- The lid under a small steering servo; it keeps water out and carries the heads of the screws that hold the case together.
- Datum: middle of the base, z up; mm. The servo may stand on the chassis, so nothing goes below z = 0.
- Case above: 40.8×20.2, corners R1.8, face at z 3.6. Its lip, 39.1×18.5 with R1.2 corners, hangs to z 2.6 and has a 0.5 cord ring round it.
- Four M2 pan head screws from below at (±18,±7.7): heads 3.5 across and 1.3 high, each with a 2×0.5 O-ring; about 300 N each.
- Inside: circuit board parts hang from z 3.4, and live motor tags reach z 2.1 at (-10.8,±5.5). A 0.2 insulating film lies on the floor.
- Splashes, grit, 45 °C air; 20,000 a year.

With the screw heads 1.3 high and no room below z = 0, the heads must sink into the lid. Round counterbores 4 across would leave 0.4 of wall outside them. Square reliefs, 4.7 in from the outer faces and open at the sides, avoid that wall and are quick to mill.

Each screw ring lies in a seat 2.8 across and 0.6 deep, which squeezes it by 20%. The head bears on the metal round it: 300 N on 3.46 mm² is about 87 MPa, which the lid's milled, anodised 6061-T6 carries. Corner posts rise inside to z = 2.6 and meet the case's lip, so the clamping force goes straight up.

The floor is 1.0 thick. Over the film that leaves 2.2 for the board's parts and 0.9 under the motor tags. A rebate 0.4 high squeezes the case ring by 20%. It leaves only 0.27 of wall outside, so the rim needs care in handling until it is closed.

The part in FreeCAD (millimetres):

```python
"""Bottom cover."""

import FreeCAD as App
import Part
from FreeCAD import Vector
import math

CASE_L, CASE_W, CASE_R = 40.8, 20.2, 1.8
SEAM_Z = 3.6  # bottom cover to middle case
WALL = 0.8
LIP_PLAY, LIP_R = 0.05, 1.2
LIP_L, LIP_W = CASE_L - 2 * (WALL + LIP_PLAY), CASE_W - 2 * (WALL + LIP_PLAY)
LIP_BOTTOM_Z = SEAM_Z - 1.0
REBATE_W, REBATE_H = 0.58, 0.4  # squeezes the cord by 20%
SCREW_PITCH = (36, 15.4)
SCREW_HOLE_D = 2.2
RELIEF_SIZE, RELIEF_H, RELIEF_R = 4.7, 1.3, 2.0
SCREW_SEAL_SEAT_D, SCREW_SEAL_SEAT_H = 2.8, 0.6  # squeezes the ring by 20% onto the plain shank; the head bears on metal round it, at 90 MPa
CUTTER_R = 1.6  # inside corners
FLOOR_Z = 1.0
QUADRANTS = ((1, 1), (-1, 1), (-1, -1), (1, -1))
SCREWS = [(i * SCREW_PITCH[0] / 2, j * SCREW_PITCH[1] / 2) for i, j in QUADRANTS]


def rounded_face(corners):
    """A face with square corners, given in order as (x, y, radius)."""
    points = [Vector(x, y, 0) for x, y, _ in corners]
    arcs = []
    for i, (_, _, radius) in enumerate(corners):
        at = points[i]
        back = (points[i - 1] - at).normalize()
        ahead = (points[(i + 1) % len(points)] - at).normalize()
        middle = at + (back + ahead) * (radius * (1 - math.sqrt(0.5)))
        arcs.append((at + back * radius, middle, at + ahead * radius))
    edges = []
    for i, arc in enumerate(arcs):
        edges.append(Part.LineSegment(arcs[i - 1][2], arc[0]).toShape())
        edges.append(Part.Arc(*arc).toShape())
    return Part.Face(Part.Wire(edges))


def rounded_rectangle(length, width, radius):
    return rounded_face([(i * length / 2, j * width / 2, radius) for i, j in QUADRANTS])


def case_outline():
    return rounded_rectangle(CASE_L, CASE_W, CASE_R)


def lip_outline(grown=0):
    return rounded_rectangle(LIP_L + 2 * grown, LIP_W + 2 * grown, LIP_R + grown)


def corner_squares(size, radius):
    """Four squares that reach in from the case's corners."""
    square = rounded_rectangle(2 * size, 2 * size, radius)
    return [square.translated(Vector(i * CASE_L / 2, j * CASE_W / 2, 0)) for i, j in QUADRANTS]


def room_outline(post_size, post_r):
    """The inside of a cover, between its corner posts."""
    x_wall, y_wall = LIP_L / 2 + LIP_PLAY, LIP_W / 2 + LIP_PLAY
    x_post, y_post = CASE_L / 2 - post_size, CASE_W / 2 - post_size
    corners = []
    for i, j in QUADRANTS:
        around_post = [
            (i * x_wall, j * y_post, CUTTER_R),
            (i * x_post, j * y_post, post_r),
            (i * x_post, j * y_wall, CUTTER_R),
        ]
        corners += around_post if i == j else around_post[::-1]
    return rounded_face(corners)


def floor_outline():
    return room_outline(RELIEF_SIZE + WALL, RELIEF_R + WALL)


cover = case_outline().extrude(Vector(0, 0, SEAM_Z))

# reliefs for the screw heads
for square in corner_squares(RELIEF_SIZE, RELIEF_R):
    cover = cover.cut(square.extrude(Vector(0, 0, RELIEF_H)))

# seal rebate, lip recess and the room for the board's parts
for outline, floor in ((lip_outline(REBATE_W), SEAM_Z - REBATE_H), (lip_outline(LIP_PLAY), LIP_BOTTOM_Z), (floor_outline(), FLOOR_Z)):
    cover = cover.cut(outline.translated(Vector(0, 0, floor)).extrude(Vector(0, 0, SEAM_Z - floor)))

for x, y in SCREWS:
    cover = cover.cut(Part.makeCylinder(SCREW_HOLE_D / 2, SEAM_Z, Vector(x, y, 0)))
    cover = cover.cut(Part.makeCylinder(SCREW_SEAL_SEAT_D / 2, RELIEF_H + SCREW_SEAL_SEAT_H, Vector(x, y, 0)))

result = cover.removeSplitter()
Part.show(result)
```
